- Root of a prosthetic finger: it joins the finger's two driving links to a swivel on the back of the hand. 200 a year.
- Datum: swivel axis at the part's top face; X toward the fingertip, Y up, Z across.
- Swivel: a nut with a 6.9 mm body and two dogs, 3.3 mm wide, 3.0 mm high and 6.9 mm over their ends; an M3 screw with a 5.7 mm head from above. The finger must adjust 1 mm along X either way. Round the nut, under the part, lies a bronze thrust washer, 13.2 mm across and 0.3 mm thick.
- Hinge A at (17.5, 0): its link lies at Z = -4.8 to -1.0. Hinge B at (11.5, -5.3): its link lies at Z = 6.5 to 10.3. A's link turns on a 3.53 mm pin held here; B's link has its own pin, which turns in a 4.53 mm bush held here. Faces are 0.4 mm apart.
- A's link has two flat lugs that must land behind A, 2 mm from its centre, at 45° above and below X.
- Load: 2 N m on those lugs, which tilts the part with 2.8 N m at the swivel. Sweat, washing.

This part clamps, carries two hinges in different planes, and stops the finger. That is form in two directions, so I mill it from 304, which needs no coating against sweat.

The rear is a disc of 7.6 mm radius, 3.2 mm thick. Its slot, 10 x 3.4 mm, guides the dogs and gives the adjustment. As the disc is thicker than the dogs are high, the screw clamps the disc. Beside the slot 11.8 mm of width remains: 2.8 N m on 20.1 mm³ is 139 MPa, against a yield of 230.

In front, a rib carries two 3.8 mm thick lobes, one for each hinge, set at different heights across the part so that each link runs beside its own lobe. A's bore is reamed to 3.5 mm for its pin and B's to 4.5 mm for its bush, both press fits.

Behind A the full-width body is cut to two 45° faces, 2 mm from the hinge's centre. The lugs land flat on them, so no separate stop is needed.

CAD program (build123d, mm):

```python
"""Swivel frame."""

import math
from build123d import *

BAR_T, GAP, EYE_R, BOSS_R, BLEND_R, EDGE_R, LEAD_IN = 3.8, 0.4, 3.2, 3.0, 1.8, 0.4, 0.3
HINGE_BORE = 3.5
EYE_BORE = 4.5
STOP_FACE = 2.0
STOP_ANGLE = 45
A, C, E = Vector(17.5, 0), Vector(82.4, -15.4), Vector(76.5, -18.6)
B = Vector(11.5, -5.3)
D, F, G = Vector(79.7, -6.5), Vector(106.8, -29.4), Vector(104.8, -20.8)
CARRIER_Z, RING_LINK_Z = -BAR_T / 2, -4.8  # the lower face of each link
COUPLER_Z = CARRIER_Z + BAR_T + GAP
ROCKER_Z, BARREL_L = COUPLER_Z + BAR_T + GAP, COUPLER_Z - GAP - RING_LINK_Z
RIB, RIB_R, FRAME_BLEND, FRAME_STEP_X = Vector(11.5, 0), 2.4, 2.6, 8
SOLE_END, SOLE_R = 8, 0.8  # where the disc's underside turns up to the rib
NECK_R = 1.3  # behind B's lobe, where the thrust washer comes when the disc is slid back
DISC_R, SLOT_L, SLOT_W, SLOT_R = 7.6, 10, 3.4, 1.3
DISC_T = 3.2
J, M, N = Vector(57, -3.2), Vector(120.8, -23), Vector(119.6, -30.6)
K = Vector(63, 2.2)
CORE_TOP, CORE_LOW = 3.4, -5  # like J, K, M and N, for the hinges of a thumb, which this part doesn't carry
HINGES = {"A": (A, RING_LINK_Z + BAR_T + GAP, -1, BAR_T), "B": (B, ROCKER_Z, -1, BAR_T), "C": (C, COUPLER_Z - GAP, 1, BARREL_L), "D": (D, ROCKER_Z, -1, BAR_T),
          "E": (E, RING_LINK_Z - GAP, 1, BAR_T), "F": (F, COUPLER_Z, -1, BAR_T), "G": (G, CARRIER_Z - GAP, 1, BARREL_L),
          "J": (J, CORE_TOP, 1, BARREL_L), "K": (K, CORE_LOW, -1, BARREL_L), "M": (M, CORE_TOP, 1, BARREL_L), "N": (N, CORE_LOW, -1, BARREL_L)}
EYES = {"Swivel frame": ("A", "B"), "Ring link": ("C", "AE"), "Rocker": ("BD", ""), "Coupler": ("F", "CD"), "Distal link": ("EG", ""), "Tip carrier": ("", "FG"),
        "Thumb anchor": ("JK", ""), "Thumb link": ("", "JM"), "Thumb rocker": ("", "KN"), "Thumb carrier": ("MN", "")}
STANDING = (Align.CENTER, Align.CENTER, Align.MIN)


def polar(r, degrees):
    return Vector(r, 0).rotate(Axis.Z, degrees)


def heading(v):
    return math.degrees(math.atan2(v.Y, v.X))


def level(origin, z):
    """The sketch plane at z of a piece whose origin is that hinge."""
    return Plane((-origin.X, -origin.Y, z))


def blended(sketch, radius):
    """The outline with its inside corners rounded."""
    return Face(sketch.face().outer_wire().offset_2d(radius).offset_2d(-radius))


def hull(*circles):
    """The outline that a belt takes round circles (centre, radius), listed anticlockwise."""
    pairs = list(zip(circles, circles[1:] + circles[:1]))
    ways = [heading(q - p) - math.degrees(math.acos((r - s) / (q - p).length)) for (p, r), (q, s) in pairs]
    with BuildSketch() as sketch:
        with BuildLine():
            for ((p, r), (q, s)), before, way in zip(pairs, ways[-1:] + ways, ways):
                ThreePointArc(p + polar(r, before), p + polar(r, before + (way - before) % 360 / 2), p + polar(r, way))
                Line(p + polar(r, way), q + polar(s, way))
        make_face()
    return sketch.sketch


def outline(*areas, eyes=(), radius=BLEND_R):
    """Areas and hinge eyes, blended into one outline."""
    with BuildSketch() as sketch:
        add(areas)
        if eyes:
            with Locations(*eyes):
                Circle(EYE_R)
    return blended(sketch.sketch, radius)


def slab(area, origin, low, high, edge=EDGE_R):
    """An outline between two levels, with rounded edges."""
    with BuildPart() as part:
        with BuildSketch(level(origin, low)):
            add(area)
        extrude(amount=high - low)
        if edge:
            fillet(part.edges().group_by(Axis.Z)[0] + part.edges().group_by(Axis.Z)[-1], edge)
    return part.part


def eyes(link):
    """The reamed holes of that link: (hinge point, the face at which its pin or bush goes in, the way that it goes, diameter, length)."""
    pins, bushes = ([HINGES[name] for name in names] for names in EYES[link])
    return [*((at, face - way * seat, way, HINGE_BORE, seat) for at, face, way, seat in pins),
            *((at, face + way * GAP, way, EYE_BORE, BAR_T) for at, face, way, _ in bushes)]


def bores(link, origin):
    """What is reamed out of that link, with the lead-in at each mouth."""
    with BuildPart() as holes:
        for at, face, way, d, length in eyes(link):
            with Locations(Plane(at - origin + (0, 0, face), z_dir=(0, 0, way))):
                Cylinder(d / 2, length, align=STANDING)
                Cone(d / 2 + LEAD_IN, d / 2, LEAD_IN, align=STANDING)
    return holes.part


def stopped(area, hinge):
    """The outline behind a hinge, cut back to its two stop faces."""
    apex = hinge - (STOP_FACE / math.sin(math.radians(STOP_ANGLE)), 0)
    with BuildSketch() as sketch:
        add(area)
        Polygon(apex, apex + polar(100, 180 - STOP_ANGLE), apex + polar(100, 180 + STOP_ANGLE), align=None, mode=Mode.INTERSECT)
    return sketch.sketch


A_LOBE_LOW = RING_LINK_Z + BAR_T + GAP


def frame_outline(*lobes):
    with BuildSketch() as sketch:
        with Locations((-DISC_R - 1, 0)):
            Rectangle(DISC_R + 1 + SOLE_END, DISC_T, align=(Align.MIN, Align.MAX))
        add(hull((Vector(SOLE_END, SOLE_R - DISC_T), SOLE_R), (RIB, RIB_R)))
    plate = blended(sketch.sketch, FRAME_BLEND)
    return outline(plate, hull((RIB, RIB_R), *lobes), radius=NECK_R) if lobes else plate


def disc_plan(length):
    """A swivel's round end with its slot, seen from above."""
    with BuildSketch() as plan:
        Circle(DISC_R)
        Rectangle(length, 2 * DISC_R, align=(Align.MIN, Align.CENTER))
        RectangleRounded(SLOT_L, SLOT_W, SLOT_R, mode=Mode.SUBTRACT)
    return plan.sketch


def disc_rim(part):
    """The upper edge of a swivel's round end; a fillet runs on from it along the sides."""
    return part.edges().filter_by(GeomType.CIRCLE).filter_by(lambda e: abs(e.radius - DISC_R) < 0.01).sort_by(Axis.Y)[-1]


def frame_layers():
    """Outlines of the frame across its width: plate and rib with the stop faces, with A's lobe, with both lobes, and with B's."""
    a, b = (A, BOSS_R), (B, EYE_R)
    return stopped(frame_outline(), A), frame_outline(a), frame_outline(b, a), frame_outline(b)


here, top = Vector(), COUPLER_Z + BAR_T
plate, front, both, rear = frame_layers()
with BuildPart() as frame:
    add(slab(plate, here, -DISC_R, DISC_R, 0))
    with Locations((FRAME_STEP_X, 0, top)):
        Box(20, 20, 5, align=(Align.MIN, Align.CENTER, Align.MIN), mode=Mode.SUBTRACT)
    add(slab(front, here, A_LOBE_LOW, A_LOBE_LOW + BAR_T, 0))
    add(slab(both, here, COUPLER_Z, A_LOBE_LOW + BAR_T, 0))
    add(slab(rear, here, COUPLER_Z, top, 0))
    with BuildSketch(Plane.XZ):
        add(disc_plan(30))
    extrude(amount=10, both=True, mode=Mode.INTERSECT)
    fillet(disc_rim(frame), EDGE_R)
    add(bores("Swivel frame", here), mode=Mode.SUBTRACT)

result = frame.part
```
